This part carries a router spindle on a robot's tool mount. Datum: midway between the spindle's foot and the mount; x toward the spindle, z along the cutter.

- Spindle: flat foot at x = 60, six M10 threads at y = ±25, z = 135, 190 and 245, thread depth 20 mm.
- Mount: two steel plates, 8 mm thick, welded on at x = -60. They lie at y = 38 to 46 and -46 to -38, from z = 0 to 275.
- The spindle's screws go in after welding, from the mount's side.
- Cable clip: an M12 stud with a nut, on the side at y = -60, at x = 32, z = 8.
- Cutting force: 950 N at the cutter's tip, z = 542. Bending must be negligible, since it shows in the cut.
- Spindle mass 28 kg.
- 1,500 a year.

Stiffness matters here, not strength. The space between spindle and mount is 120 mm, and a square tube fills it: 120 x 120 x 8 mm in S235. The cutting force acts 352 mm from the middle of the screws and makes 334 Nm. On this section's 119 cm³ that is about 3 MPa. Even if the tube were held at z = 0 alone, its 716 cm⁴ would let the cutter's tip move by only about 0.02 mm. The mount's plates hold it all along, so the beam hardly bends.

A closed tube raises the question of how to reach the screws inside. Six 20 mm holes in the back wall let the M10 heads and the key through, to 11 mm holes in the front wall. At y = ±25 they stay 3 mm clear of the mount's plates.

The beam runs from z = -20 to 275 and backs the whole screw pattern. One side wall has the M12 thread for the cable clip.

Making it takes a saw, a drilling jig and one cut on a mill. It is painted after welding.

The milled cut is for the spindle's foot. A rolled wall can be about 1 mm out of flat, and welding adds to it, so on the plain tube the foot would rock or be strained by its screws. The whole front face is therefore milled flat after welding, by 2 mm at most, which leaves 6 mm of wall. The program shows the full 2 mm. This face stays free of paint. The milled section keeps 103 cm³ and 638 cm⁴: the stress is still about 3 MPa, and by the same sum as above, the cutter's tip moves by less than 0.03 mm. The 25 mm screws reach 19 mm into the spindle's 20 mm threads. The foot ends up to 2 mm short of x = 60, so the cutter's position must be measured on the robot once the spindle is on.

CAD program (CadQuery, mm):

```python
"""Spindle beam."""

import cadquery as cq

STUD = 12
BEAM = 120
BEAM_WALL = 8
BEAM_Z = (-20, 275)
SEAT_CUT = 2  # the most that is milled off the front face, after welding, to seat the spindle's foot; no paint there
SPINDLE_SPOTS = [(y, z) for z in (135, 190, 245) for y in (-25, 25)]
SPINDLE_CLEARANCE = 11  # for M10 screws
SPINDLE_ACCESS = 20
PORT_AT = (BEAM / 2 - 28, -BEAM / 2, 8)


def bar(width, r):
    """A square bar over the beam's height, with its long edges rounded."""
    return (
        cq.Workplane("XY", origin=(0, 0, BEAM_Z[0]))
        .rect(width, width)
        .extrude(BEAM_Z[1] - BEAM_Z[0])
        .edges("|Z")
        .fillet(r)
    )


beam = bar(BEAM, BEAM_WALL + 4).cut(bar(BEAM - 2 * BEAM_WALL, 4))

port = cq.Workplane("XZ", origin=PORT_AT).circle(STUD / 2).extrude(-(BEAM_WALL + 1))

access_holes = (
    cq.Workplane("YZ", origin=(-BEAM / 2, 0, 0))
    .pushPoints(SPINDLE_SPOTS)
    .circle(SPINDLE_ACCESS / 2)
    .extrude(BEAM_WALL + 1)
)

screw_holes = (
    cq.Workplane("YZ", origin=(BEAM / 2, 0, 0))
    .pushPoints(SPINDLE_SPOTS)
    .circle(SPINDLE_CLEARANCE / 2)
    .extrude(-(BEAM_WALL + 1))
)

# The milled seat on the front face
seat = (
    cq.Workplane("YZ", origin=(BEAM / 2 - SEAT_CUT, 0, sum(BEAM_Z) / 2))
    .rect(BEAM + 60, BEAM_Z[1] - BEAM_Z[0] + 60)
    .extrude(12)
)

result = beam.cut(port).cut(access_holes).cut(screw_holes).cut(seat)
```
